- Insulating block that carries the contacts of a plug-in meter socket: 600 V, 20 A, in an outdoor steel box. 4,000 a year.
- Datum: meter axis on the steel bridge's front face (x across, y up, h forward).
- M5 fixing screws: x ±88, y ±40.
- Six current jaws: x −36.5, −11.5 and 36.5, y ±36.5, seats at h 27; M4 screws from behind. Provide two spare seats at x 11.5.
- Each jaw's copper strap, 14 mm wide, runs outward with its rear face at h 15.3 and carries a wire lug 23 mm beyond the jaw. The wire screw is tightened to 4 Nm. An M4 screw with a 9 mm washer holds the lug from behind the strap; washer and head are 4.1 mm deep.
- Seven small jaws: y 0, pitch 15.9; M4 screws alternately at y ±11.
- A removable insulating carrier, 116 x 37 mm plus an ear 19 mm wide at each end, out to x ±74.5, sits over the small jaws on the deck at h 22. Two M4 wing screws at x ±65, y 0 hold it, in hex nuts glued in behind the deck. Grooves in its underside, midway between the jaws, take ribs 12 mm high.
- Seven side terminals' M4 screws: x ±58, y ±27 and ±47, with none used at (−58, −47).
- Flat links behind join small jaws to terminals, through sleeves 7 mm in diameter and 3 long.
- Push on the meter: 445 N.
- Aim at 9.5 mm air and 12.7 mm surface distance between phases.

Heat, voltage and steady screw pressure call for a thermoset. I choose glass-filled polyester (BMC), compression moulded, with 1 degree draft and no undercuts.

The body is a deck at h 18 to 22 on a skirt, hollow behind, which gives the links their own room. Ribs in this room keep them apart. The deck is recessed to 2.9 mm at the sleeves, so they stand 0.1 mm proud and the link screws clamp metal only.

Each strap lies on two saddle ribs that take the push of a screwdriver. Cheeks 4.8 mm thick on either side stop it from turning under the 4 Nm.

Barriers up to h 54 stand between neighbouring jaw columns; the outer ones drop to h 40 beside the lugs. Low fences shield the side terminals. The jaw screws sit in round wells from behind, with 4 mm of material under each seat. Four feet, 5.5 mm thick, take the fixing screws from the front.

CAD program (CadQuery, mm):

```python
"""Block."""

import math
import cadquery as cq

CLEAR_M4 = 4.5
CLEAR_M5 = 5.5
DRAFT, WALL, FOOT_H = 1, 3, 5.5
BLOCK_W, BLOCK_H, WAIST_W, WAIST_H = 150, 111, 92, 94
UNDER, DECK, SEAT, RECESS = 18, 22, 27, 1
BLOCK_SCREWS = (176, 80)
JAW_ROW, JAW_W, COLUMNS = 36.5, 19, (-36.5, -11.5, 11.5, 36.5)  # ANSI C12.10 blades 19 x 2.4, 73 apart
JAWS = [(x, side) for side in (1, -1) for x in COLUMNS if x != COLUMNS[2]]
BARRIER_X, BARRIER_END, BARRIER_LOW, FENCE_X, FENCE_END = 24, 73.5, 40, 48.5, 79
PAD_D, PAD_DEEP = 3.5, 0.3
SMALL_PITCH, SMALL_W, SMALL_FOOT = 15.9, 9, 11
SMALLS = [(n * SMALL_PITCH, 1 if n % 2 else -1) for n in range(-3, 4)]
SIDE_X, SIDE_IN, SIDE_OUT = 58, 27, 47
SIDES = [(side, v) for side in (-1, 1) for v in (SIDE_IN, -SIDE_IN, SIDE_OUT, -SIDE_OUT) if (side, v) != (-1, -SIDE_OUT)]
STRAP_DROP = 13
STRAP_REACH = 23
CHEEK_T, SADDLE_RIB = 4.8, 2.8
HEAD_POCKET = 10
SEAT_T = 4
SLEEVE, PROUD = (7, 4.3, DECK - RECESS - UNDER), 0.1  # brass, longer than the recessed deck is thick: the links' screws clamp metal only
CARRIER_H = 37
RIB_H = 12
WING_X = 65
JAW_T = 0.8
SPRING_T = 0.5
CURRENT_LUG_LENGTH, CURRENT_LUG_WIDTH = 11.5, 14
SIDE_LUG_LENGTH, SIDE_LUG_WIDTH, SIDE_LUG_TANG = 9.5, 10.5, 11.5


def corners(w, h):
    return [(i * w / 2, j * h / 2) for i in (-1, 1) for j in (-1, 1)]


def pin(places, d, low, high):
    return cq.Workplane(origin=(0, 0, low)).pushPoints(places).circle(d / 2).extrude(high - low)


def drafted(places, w, h, start, end, r=0.6):
    """Moulded ribs, pads or pockets that narrow from start to end; round if r is half the width."""
    if r == w / 2:
        profile = cq.Sketch().circle(r)
    else:
        profile = cq.Sketch().rect(w, h).vertices().fillet(r)
    form = cq.Workplane().placeSketch(profile).extrude(abs(end - start), taper=DRAFT)
    if end < start:
        form = form.rotate((0, 0, 0), (1, 0, 0), 180)
    form = form.translate((0, 0, start)).val()
    return cq.Workplane().pushPoints(places).eachpoint(lambda loc: form.moved(loc))


def nut_traps(body, places, flats, roof):
    traps = (
        cq.Workplane(origin=(0, 0, roof - 3))
        .pushPoints(places)
        .polygon(6, (flats + 0.3) / math.cos(math.pi / 6))
        .extrude(3)
    )
    return body.union(drafted(places, flats + 6, flats + 6, roof, roof - 3, flats / 2 + 3)).cut(traps)


SEATS = [(x, v) for x in COLUMNS for v in (-JAW_ROW, JAW_ROW)]
WINGS = [(-WING_X, 0), (WING_X, 0)]
RIBS = [(x + SMALL_PITCH / 2, 0) for x, _ in SMALLS[:-1]]
SMALL_FEET = [(x, s * SMALL_FOOT) for x, s in SMALLS]
SLEEVES = SMALL_FEET + [(s * SIDE_X, v) for s, v in SIDES]
TONGUE = SEAT + SPRING_T + JAW_T
SADDLE = TONGUE - STRAP_DROP


def block_hollow(top):
    """The room behind the block's deck."""
    room = drafted([(0, 0)], WAIST_W + 4 * WALL, WAIST_H - 2 * WALL, 0, top)
    return room.union(
        drafted([(s * (BLOCK_W + WAIST_W) / 4, 0) for s in (-1, 1)], (BLOCK_W - WAIST_W) / 2 - 2 * WALL, BLOCK_H - 2 * WALL, 0, top)
    )


start, wing_x, wing_w = CARRIER_H / 2 + 0.3, (BLOCK_W + WAIST_W) / 4, (BLOCK_W - WAIST_W) / 2
fence_end, between = BLOCK_H / 2 - 0.5, (SIDE_IN + SIDE_OUT) / 2
terminals = corners(2 * SIDE_X, 2 * SIDE_IN) + corners(2 * SIDE_X, 2 * SIDE_OUT)

# barriers between the columns, falling away beside the lugs
fall = (
    cq.Workplane("YZ")
    .polyline([(JAW_ROW, 54), (48, BARRIER_LOW), (BARRIER_END, BARRIER_LOW), (BARRIER_END, 54)])
    .close()
    .extrude(FENCE_X, both=True)
)
block = (
    drafted(corners(2 * BARRIER_X, start + BARRIER_END), 6.5, BARRIER_END - start, 0, 54, 1.2)
    .cut(fall)
    .cut(fall.mirror("XZ"))
    .union(drafted([(0, 0)], 6.5, 2 * BARRIER_END, 0, UNDER + 2, 1.2))
    .union(drafted([(0, s * (start + 20)) for s in (-1, 1)], 3, 40, UNDER, 52, 1))
)

# deck, feet and jaw seats
block = (
    block.union(drafted([(0, 0)], WAIST_W + 4 * WALL, WAIST_H, 0, DECK))
    .union(drafted([(-wing_x, 0), (wing_x, 0)], wing_w, BLOCK_H, 0, DECK, 1))
    .union(drafted(corners(BLOCK_SCREWS[0] - 8, BLOCK_SCREWS[1]), 22, BLOCK_H - BLOCK_SCREWS[1], 0, FOOT_H, 1))
    .union(drafted([(0, s * (JAW_ROW - 2)) for s in (-1, 1)], 2 * FENCE_X, JAW_W + 4, DECK, SEAT + 3))
    .cut(drafted(SEATS, 12.6, JAW_W + 10, SEAT + 3, SEAT))
)

# cheeks beside each strap take the wire screw's torque; a saddle under it takes the push
edge, lug_end = WAIST_H / 2 - 2, JAW_ROW + STRAP_REACH + CURRENT_LUG_LENGTH / 2
for gap, thick, end, top in ((CURRENT_LUG_WIDTH, CHEEK_T, fence_end, SEAT + 4), (HEAD_POCKET - 0.4, SADDLE_RIB, lug_end, SADDLE)):
    places = [(x + k * (gap + thick) / 2, s * (edge + end) / 2) for x, s in JAWS for k in (-1, 1)]
    block = block.union(drafted(places, thick, end - edge, 0, top))

# fences, and recesses for the side terminals and the small jaws
block = block.union(drafted(corners(2 * FENCE_X, start + fence_end), 2.6, fence_end - start, DECK, DECK + 16))
block = block.union(drafted(corners(FENCE_X + FENCE_END, 2 * between), FENCE_END - FENCE_X, 3.4, 0, DECK + 20, 1))
for v in (SIDE_IN, SIDE_OUT):
    block = block.cut(
        drafted(corners(2 * SIDE_X + SIDE_LUG_LENGTH + 4, 2 * v), SIDE_LUG_LENGTH + SIDE_LUG_TANG + 5, SIDE_LUG_WIDTH + 0.5,
                DECK, DECK - RECESS - PROUD)
    )
block = (
    block.cut(drafted([(x, v / 2) for x, v in SMALL_FEET], SMALL_W + 0.5, SMALL_FOOT + SMALL_W + 0.5, DECK, DECK - RECESS - PROUD))
    .cut(pin([(x, v + k) for x, v in SEATS for k in (-7, 7)], PAD_D, SEAT - PAD_DEEP, SEAT))  # ejector pads and cored pits
    .cut(pin(corners(2 * BARRIER_X, 2 * BARRIER_END - 8), PAD_D, BARRIER_LOW - PAD_DEEP, BARRIER_LOW))
    .cut(drafted([(x, s * (start + 2.2)) for x in COLUMNS for s in (-1, 1)], 4, 4, DECK, DECK - RECESS, 2))
)

# behind: ribs between the links, and wells round the jaw screws
block = block.cut(block_hollow(UNDER))
for sx, sv in corners(2, 2):
    rib = [cq.Vector(sx * x, sv * v, 0) for x, v in ((BARRIER_X, 0), (BARRIER_X, 18), (45, 18), (54, 36), (73, 36))]
    for a, b in zip(rib, rib[1:]):
        middle = cq.Location(cq.Plane((a + b) * 0.5, b - a, (0, 0, 1)))
        block = block.union(drafted([middle], (b - a).Length + 2, 2, UNDER, UNDER - 8, 0.8))
block = block.union(drafted(SEATS, 14, 14, UNDER, UNDER - 8, 7))
block = block.cut(drafted(SEATS, HEAD_POCKET, HEAD_POCKET, UNDER - 8, SEAT - SEAT_T, HEAD_POCKET / 2))
block = nut_traps(block, WINGS, 7, UNDER)
block = (
    block.cut(pin(SEATS + terminals + WINGS, CLEAR_M4, 0, SEAT))
    .cut(pin(SLEEVES, SLEEVE[0] + 0.2, UNDER, DECK))
    .cut(pin(corners(*BLOCK_SCREWS), CLEAR_M5, 0, FOOT_H))
    .union(drafted(RIBS, 2.6, CARRIER_H - 6, DECK, DECK + RIB_H))
)

result = block
```
